- Job: the outer skin of a stage book's case. It joins front board, spine board and back board, and is the hinge between them.
- Boards: all 2 mm thick and 316 mm high. Laid flat from the back board's hinge edge, there is a 10.0 mm gap, the 60 mm spine board, a 7.0 mm gap, then the front board. Both cover boards are 231.5 mm wide.
- Joint lines: 8 mm from the back board and 5 mm from the front board. They bend through 83° and 99° at each closing.
- Inside each cover, a 0.5 mm lining sheet ends 23.5 mm short of the board's head, tail and fore-edge.
- Behind the leather, a 0.5 mm cloth crosses the 10 mm gap and is glued 10 mm onto the spine board and the back board. It too ends 23.5 mm short of their head and tail, and sinks into the groove.
- Use: about 200 closings, carried by hand, dry stage. It must look like an old binding.
- Quantity: one a year.

The skin has to bend some 200 times at two lines and still look old, so I use real leather, 0.5 mm thick, in one piece over all three boards. A separate spine strip would put a seam next to each joint.

The blank is laser-cut flat. On both covers it turns round head, tail and fore-edge at 1.5 mm outer radius and runs inward until it meets the lining sheet. Leather and lining are both 0.5 mm, so the inside of the cover is level. The flaps are mitred at the corners. A narrow gap that ran right into the board's corner would leave the grey board bare over its 2 mm thickness and for 0.6 mm along both edges, at all four outer corners, and that doesn't look like an old binding. So the mitre in the flat blank passes 3 mm outside each board corner, and this bit of leather is tucked in over the corner and pressed flat before the fore-edge is turned. The flaps then overlap by up to about 2 mm along the mitre. At full thickness they'd make a lump, so their edges are pared thin there first, to 0.5 mm together. The model shows the leather as turned in: closed along the mitre, and rounded over each corner at the same 1.5 mm.

At the spine the turned-in flaps are only as wide as the 60 mm board. The 10 and 7 mm gaps therefore keep a single layer of leather, which is rubbed down into the grooves and bends freely at about 2 mm radius.

The part in CadQuery (millimetres):

```python
"""Covering. One leather over the whole case, as the book lies open."""

import math
import cadquery as cq

PAGE_H = 297
COVER_W = 233
SQUARE = 11  # the covers stand out at head and tail
SKIN = 0.5  # leather, cloth and paste-downs
BOARD_T = 2
WRAP = BOARD_T / 2 + SKIN  # outer radius of the leather round a board's edge
TURN_IN = 25
COVER_T = BOARD_T + 2 * SKIN
BACK_GROOVE, FRONT_GROOVE, JOINT_R = 8, 5, 2  # from each board to its joint
SPINE_BOARD_W = 60
LINING_LAP = 10  # on the back board and on the spine board
GUTTER = 10  # between the two blocks of leaves when the book lies open
GROUND_T, FLOOR_T, TABLE_T, WALL_T = 4, 6, 5, 8
GROUND_Z = COVER_T
FLOOR_Z = GROUND_Z + GROUND_T
TABLE_Z = FLOOR_Z + FLOOR_T
WALL_Z = TABLE_Z + TABLE_T
TOP_Z = WALL_Z + WALL_T
BLOCK_TOP = TOP_Z + WALL_T
WINDOW_T, MASK_T, WELL_T, PAD_LEAF_T, FLAP_T, LIP_T, TRACK_T, SOLE_T = 1.5, 0.5, 2, 0.3, 0.2, 7, 3, 3
FOLD_X, FOLD_Z = -GUTTER / 2, BLOCK_TOP + GUTTER / 2
WINDOW_Z = BLOCK_TOP + GUTTER
MASK_Z = WINDOW_Z + WINDOW_T
WELL_Z = MASK_Z + MASK_T
PAD_LEAF_Z = WELL_Z + WELL_T
FLAP_Z = PAD_LEAF_Z + PAD_LEAF_T
LIP_Z = FLAP_Z + FLAP_T
TRACK_Z = LIP_Z + LIP_T
SOLE_Z = TRACK_Z + TRACK_T
SHUT_T = SOLE_Z + SOLE_T + COVER_T
SPINE_W = math.hypot(SHUT_T - SKIN, BACK_GROOVE - FRONT_GROOVE)  # from joint to joint
DROOP = 2.55  # past flat, until the cover's fore-edge lies on the table


def corners(x0, y0, x1, y1):
    return [(x0, y0), (x1, y0), (x1, y1), (x0, y1)]


def left(way):
    return cq.Vector(-way.y, way.x)


def along(path, beside):
    """The ends of the straights and the middles of the bends, beside the middle of a sheet that passes the corners (x, z, radius)."""
    points = [cq.Vector(x, z) for x, z, _ in path]
    ways = [(b - a).normalized() for a, b in zip(points, points[1:])]
    line = [points[0] + left(ways[0]) * beside]
    for point, before, after, (_, _, radius) in zip(points[1:], ways, ways[1:], path[1:]):
        half = math.atan2(before.cross(after).z, before.dot(after)) / 2
        setback = radius * math.tan(abs(half))
        rise = math.copysign(radius * (1 / math.cos(half) - 1), half)
        line += [point - before * setback + left(before) * beside,
                 point + left((before + after).normalized()) * (rise + beside),
                 point + after * setback + left(after) * beside]
    line.append(points[-1] + left(ways[-1]) * beside)
    return [(p.x, p.y) for p in line]


def strip(path, thickness, y0, y1):
    """A strip of sheet with two folds."""
    a, b = along(path, -thickness / 2), along(path, thickness / 2)
    return (
        cq.Workplane("XZ", origin=(0, y1, 0))
        .moveTo(*a[0]).lineTo(*a[1]).threePointArc(a[2], a[3])
        .lineTo(*a[4]).threePointArc(a[5], a[6]).lineTo(*a[7])
        .lineTo(*b[7]).lineTo(*b[6]).threePointArc(b[5], b[4])
        .lineTo(*b[3]).threePointArc(b[2], b[1]).lineTo(*b[0])
        .close()
        .extrude(y1 - y0)
    )


def on(place, x, y, z):
    return cq.Vector(*(place * cq.Location((x, y, z))).toTuple()[0])


def leafed(angle):
    """A turn about the fold between the two blocks of leaves."""
    return cq.Location((FOLD_X, 0, FOLD_Z), (0, 1, 0), angle) * cq.Location((-FOLD_X, 0, -FOLD_Z))


BOARD = (0, WRAP - SQUARE, COVER_W - WRAP, PAGE_H + SQUARE - WRAP)
SPINE_BOARD = ((SPINE_W - SPINE_BOARD_W) / 2, BOARD[1], (SPINE_W + SPINE_BOARD_W) / 2, BOARD[3])
PASTE_DOWN = (LINING_LAP, TURN_IN - SQUARE, COVER_W - TURN_IN, PAGE_H + SQUARE - TURN_IN)
OPENED = leafed(-180 - DROOP)
BACK_JOINT = (-BACK_GROOVE, 0, SKIN / 2)
JOINT_SEEN = on(leafed(180 + DROOP), *BACK_JOINT)  # from the moving leaves
SLIP = JOINT_SEEN.x + math.sqrt(SPINE_W ** 2 - (SHUT_T - SKIN / 2 - JOINT_SEEN.z) ** 2) + FRONT_GROOVE
FRONT_CASE = OPENED * cq.Location((SLIP, PAGE_H, SHUT_T), (1, 0, 0), 180)
FRONT_JOINT = on(FRONT_CASE, -FRONT_GROOVE, PAGE_H, SKIN / 2)
SPINE_RISE = math.degrees(math.asin((FRONT_JOINT.z - BACK_JOINT[2]) / SPINE_W))
SPINE_CASE = cq.Location(BACK_JOINT, (0, 1, 0), SPINE_RISE) * cq.Location((0, PAGE_H, -SKIN / 2), (0, 0, 1), 180)


def side_view(place, x, z, radius=0):
    """A corner of a folded sheet, from a point in another frame."""
    point = on(place, x, 0, z)
    return point.x, point.z, radius


def turn_ins():
    """The three mitred flaps of a cover: tail, fore-edge, head. Their pared edges overlap to a single thickness."""
    # In the flat blank the mitre passes 3 outside the board's corner
    (x0, y0, x1, y1), (_, v0, u1, v1) = BOARD, PASTE_DOWN
    return [[(x0, y0), (x1, y0), (u1, v0), (x0, v0)],
            [(x1, y0), (x1, y1), (u1, v1), (u1, v0)],
            [(x1, y1), (x0, y1), (x0, v1), (u1, v1)]]


def head_caps():
    """The two flaps of the spine. The turn-in is notched at the joints, so that they bend freely."""
    (x0, y0, x1, y1), (_, v0, _, v1) = SPINE_BOARD, PASTE_DOWN
    return [corners(x0, y0, x1, v0), corners(x1, y1, x0, v1)]


def wrap_section(start, end):
    """The half ring of leather round a board's edge."""
    inner = WRAP - SKIN
    return (
        cq.Workplane(cq.Plane(origin=start, xDir=(0, 0, 1), normal=end - start))
        .moveTo(-WRAP, 0)
        .threePointArc((0, WRAP), (WRAP, 0))
        .lineTo(inner, 0)
        .threePointArc((0, inner), (-inner, 0))
        .close()
    )


def turned_in(flaps):
    ends = [flap[1] for flap in flaps]
    leather = cq.Workplane("XY")
    for flap in flaps:
        start, end = cq.Vector(*flap[0], WRAP), cq.Vector(*flap[1], WRAP)
        if flap[0] in ends:  # two flaps meet here: the leather is tucked in over the board's corner
            leather = leather.union(wrap_section(start, end).revolve(90, (0, 0, 0), (-1, 0, 0)))
        leather = leather.union(wrap_section(start, end).extrude((end - start).Length))
        leather = leather.union(
            cq.Workplane("XY", origin=(0, 0, COVER_T - SKIN)).polyline(flap).close().extrude(SKIN)
        )
    return leather


CASE_PATH = [side_view(FRONT_CASE, BOARD[2], SKIN / 2), (FRONT_JOINT.x, FRONT_JOINT.z, JOINT_R), (BACK_JOINT[0], BACK_JOINT[2], JOINT_R),
             (BOARD[2], SKIN / 2, 0)]

cover, caps = turned_in(turn_ins()), turned_in(head_caps())
covering = (
    strip(CASE_PATH, SKIN, BOARD[1], BOARD[3])
    .union(cover)
    .union(cq.Workplane(obj=caps.val().moved(SPINE_CASE)))
    .union(cq.Workplane(obj=cover.val().moved(FRONT_CASE)))
)

result = covering
```
